To split seized nuts up to 21.5 mm high, a chisel is pushed by a ram with up to 106 kN, its edge parallel to the bolt. Taking the ram's front face at rest as zero, a fixed anvil lies 89 mm ahead and the ram advances 26 mm; the edge must clear a 36 mm nut lying on the anvil at rest and stop 10.5 mm from the anvil at full travel, and a 25 mm reamed bore guides the chisel from 12 mm behind zero to 47 mm ahead. The ram's end is 23.95 mm across, with a socket 14 mm in diameter and 15 mm deep, its mouth chamfered 0.5 mm, and an M5 set screw 7 mm behind the face, parallel to the bolt, and the ram itself cannot turn; 2,000 chisels a year, plus spares.

Full travel fixes the length: 89 - 26 - 10.5 = 52.5 mm from shoulder to edge. At rest that leaves 36.5 mm, enough for the largest nut.

The body is 24.75 mm round, a free fit in the guide bore, and its edge is longer than the highest nut. The wedge has an included angle of 50 degrees, and the edge is blunted to a 0.5 mm radius so that it does not chip.

O1 tool steel is turned, milled, hardened to 58 HRC and ground.

The thrust passes through the shoulder onto the ram's end face. The 13.75 mm shank is only 14 mm long, so it never reaches the socket's floor. A notch in the shank, 7 mm long with its flat 5.5 mm from the axis, takes the set screw: it keeps the chisel in and squares its edge to the ram. The shank's root has a 0.6 mm radius.

The part in OpenSCAD (millimetres):

```openscad
// Chisel.

$fn = 96;

BREAK = 0.5;
FREE_FIT = 0.25;  // clearance in hardened holes that stay unground
GUIDE_D = 25;
SOCKET_D = 14;
SET_AT = 7;
CHISEL_L = 52.5;
WEDGE = 50;
EDGE_R = 0.5;
SHANK_L = 14;
SHANK_FLAT = 5.5;
SHANK_FLAT_L = 7;
SHANK_R = 0.6;

d = GUIDE_D - FREE_FIT;
shank = SOCKET_D - FREE_FIT;
eps = 0.01;

// Corners (x, z) of the chisel's wedge.
function wedge_outline() =
    let (
        half = WEDGE / 2,
        apex = CHISEL_L + EDGE_R * (1 / sin(half) - 1),
        base = apex - GUIDE_D / tan(half)
    )
    [[-GUIDE_D, base], [GUIDE_D, base], [0, apex]];

module wedge() {
    rotate([90, 0, 0])
        linear_extrude(2 * GUIDE_D, center = true)
            offset(r = EDGE_R)
                offset(delta = -EDGE_R)
                    polygon(wedge_outline());
}

module stem() {
    rotate_extrude()
        polygon(concat(
            [
                [0, -SHANK_L],
                [shank / 2 - BREAK, -SHANK_L],
                [shank / 2, -SHANK_L + BREAK]
            ],
            // the rim where the shank meets the body
            [for (i = [0 : 24])
                let (a = 180 - 90 * i / 24)
                [shank / 2 + SHANK_R * (1 + cos(a)), SHANK_R * (sin(a) - 1)]],
            [
                [shank / 2 + SHANK_R, eps],
                [0, eps]
            ]
        ));
}

// the set screw's notch keeps the chisel in, and squares its edge to the ram
module notch() {
    translate([-SOCKET_D / 2, SHANK_FLAT, -SET_AT - SHANK_FLAT_L / 2])
        cube([SOCKET_D, SOCKET_D, SHANK_FLAT_L]);
}

module body() {
    rotate_extrude()
        polygon([
            [0, 0],
            [d / 2 - BREAK, 0],
            [d / 2, BREAK],
            [d / 2, CHISEL_L + 1],
            [0, CHISEL_L + 1]
        ]);
}

module chisel() {
    difference() {
        union() {
            intersection() {
                body();
                wedge();
            }
            stem();
        }
        notch();
    }
}

chisel();
```
